On a robot's back, one panel carries the main controls and the air inlet. It stays on the frame with its wires when the skirt around it comes off. 100 a year, painted white.

Datum: the ends of four M4 standoffs are y = 0, with y outward; x and z count from the panel's middle. Standoffs: (−25, 3), (25, 3), (−5, 76), (0, −49).

- The skirt has a window 144 × 168 with R12 corners. Its wall is 2.6; its inside radius is 171 at the window's bottom and 149 at the top, about a vertical axis at y = −120.
- Stop button, 39 high, and main switch, for Ø22.3 holes: (−36, 54), (36, 48). People slap the button.
- Three sockets and buttons for Ø16.3 holes: x = −50, 0, 50 at z = 3.
- Two fans 60 × 60 behind, at x = ±37, z = −49, screw holes 50 apart.
- A filter mat 144 × 70 × 5 in front of them, under a grille with two M3 screws at (0, −49 ± 19). It is changed from outside.

Two wells, many bosses and a rim that follows a cone make a shape for sintering: PA12, smoothed and painted.

The panel is 150 × 174 outside, 3 larger all round than the skirt's window, so its rim lies behind the edge. The rim keeps 0.5 from the skirt, which can come off alone.

Floor and walls are 3 thick. In the upper well the controls sit on a flat floor. From there the stop button stands about 10 out of the skin, easy to hit, while the sockets lie sheltered. The button lies 24 outside the line between the two nearest standoffs, so a slap bends the floor and pulls at the other two; slapping it is to be tested.

The lower well holds the mat 6 in front of the floor. This gap lets air spread over the whole mat before it enters the two Ø56 fan holes. Two bosses per fan take self-tapping screws. Two more, Ø9, take threaded inserts, since the grille is opened often.

The part in CadQuery (millimetres):

```python
"""Rear panel. The origin lies on the skirt's axis, at the floor: the standoffs' ends are at y = 120, and the panel's middle is at z = 716."""

import math
import cadquery as cq

SKIRT_LOW, SKIRT_TOP, SKIRT_WALL, SEAM = 141, 922, 2.6, 0.5
SKIRT_R = ((SKIRT_LOW, 225), (530, 186), (SKIRT_TOP, 134))  # height and radius
CLEAR = {2: 2.4, 2.5: 2.9, 3: 3.4, 4: 4.5, 5: 5.5, 6: 6.6, 8: 9}
PILOT = 2.3  # for a 2.9 tapping screw in plastic
COLUMN = 120
FAN = 60
FAN_X = 37
FAN_Z = -49
FILTER = (144, 70, 5)
PLENUM = 6
GRILLE_SCREWS = [(0, -19), (0, 19)]
PANEL_Z = 716
PANEL_POST = 60
PANEL = (144, 168)
PANEL_WALL = 3
PANEL_R = 12
PANEL_Y, PANEL_HOLES = COLUMN / 2 + PANEL_POST, [(-25, 3), (25, 3), (-5, 76), (0, FAN_Z)]  # its standoffs, 60 long, stand on the frame's column, 120 square, and the skirt only frames it
CONTROLS = {"Stop button": (-36, 54, 22, 47), "Main switch": (36, 48, 22, 55), "Charging socket": (-50, 3, 16, 12), "Release button": (0, 3, 16, 33), "Service socket": (50, 3, 16, 20)}


def seat(y=0):
    """The panel's plane, 'y' outward from the standoffs' ends; outward is its negative side."""
    return cq.Workplane("XZ", origin=(0, PANEL_Y + y, PANEL_Z))


def rods(d, points, long, y=0):
    return seat(y).pushPoints(points).circle(d / 2).extrude(-long)


def rounded_block(width, height, r, z=0, y=0):
    return seat(y).center(0, z).rect(width, height).extrude(-PANEL_POST).edges("|Y").fillet(r)


def skirt_r(z):
    """The skirt's outer radius: a parabola through the three given points."""
    return sum(r * math.prod((z - other) / (h - other) for other, _ in SKIRT_R if other != h) for h, r in SKIRT_R)


def skirt_body(wall=0, more=0):
    """The rear half of the skirt as a solid, or of the room inside it; 'more' runs it on past both ends."""
    levels = [SKIRT_LOW - more + k * (SKIRT_TOP - SKIRT_LOW + 2 * more) / 4 for k in range(5)]
    wires = []
    for z in levels:
        r = skirt_r(z) - wall
        arc = cq.Edge.makeThreePointArc(cq.Vector(r, 0, z), cq.Vector(0, r, z), cq.Vector(-r, 0, z))
        line = cq.Edge.makeLine(cq.Vector(-r, 0, z), cq.Vector(r, 0, z))
        wires.append(cq.Wire.assembleEdges([arc, line]))
    return cq.Workplane(obj=cq.Solid.makeLoft(wires))


def make_panel():
    """Two wells behind the rear skirt's window: the upper for the controls, the lower for the filter and its fans."""
    bay_top = FAN_Z + FILTER[1] / 2
    well_low, well_top = bay_top + PANEL_WALL, PANEL[1] / 2
    panel = (
        rounded_block(PANEL[0] + 2 * PANEL_WALL, PANEL[1] + 2 * PANEL_WALL, PANEL_R + PANEL_WALL)
        .intersect(skirt_body(SKIRT_WALL + SEAM, 1))
        .cut(rounded_block(PANEL[0], well_top - well_low, PANEL_R, (well_low + well_top) / 2, PANEL_WALL))
        .cut(rounded_block(FILTER[0] - 8, FILTER[1] - 8, PANEL_R - 4, FAN_Z, PANEL_WALL))
        .cut(rounded_block(FILTER[0], FILTER[1], PANEL_R, FAN_Z, PANEL_WALL + PLENUM))
    )

    fans = [(x, FAN_Z) for x in (-FAN_X, FAN_X)]
    fan_screws = [(x + u, z + u) for x, z in fans for u in (-25, 25)]
    panel = (
        panel.cut(rods(FAN - 4, fans, PANEL_WALL))
        .union(rods(7, fan_screws, PANEL_WALL + PLENUM))
        .cut(rods(PILOT, fan_screws, PANEL_WALL + PLENUM))
    )

    grille_screws = [(x, FAN_Z + z) for x, z in GRILLE_SCREWS]
    high = PANEL_WALL + PLENUM + FILTER[2]
    panel = panel.union(rods(9, grille_screws, high)).cut(rods(4, grille_screws, 7, high - 7))

    for x, z, d, _ in CONTROLS.values():
        panel = panel.cut(rods(d + 0.3, [(x, z)], PANEL_WALL))
    return panel.cut(rods(CLEAR[4], PANEL_HOLES, PANEL_WALL))


result = make_panel()
```
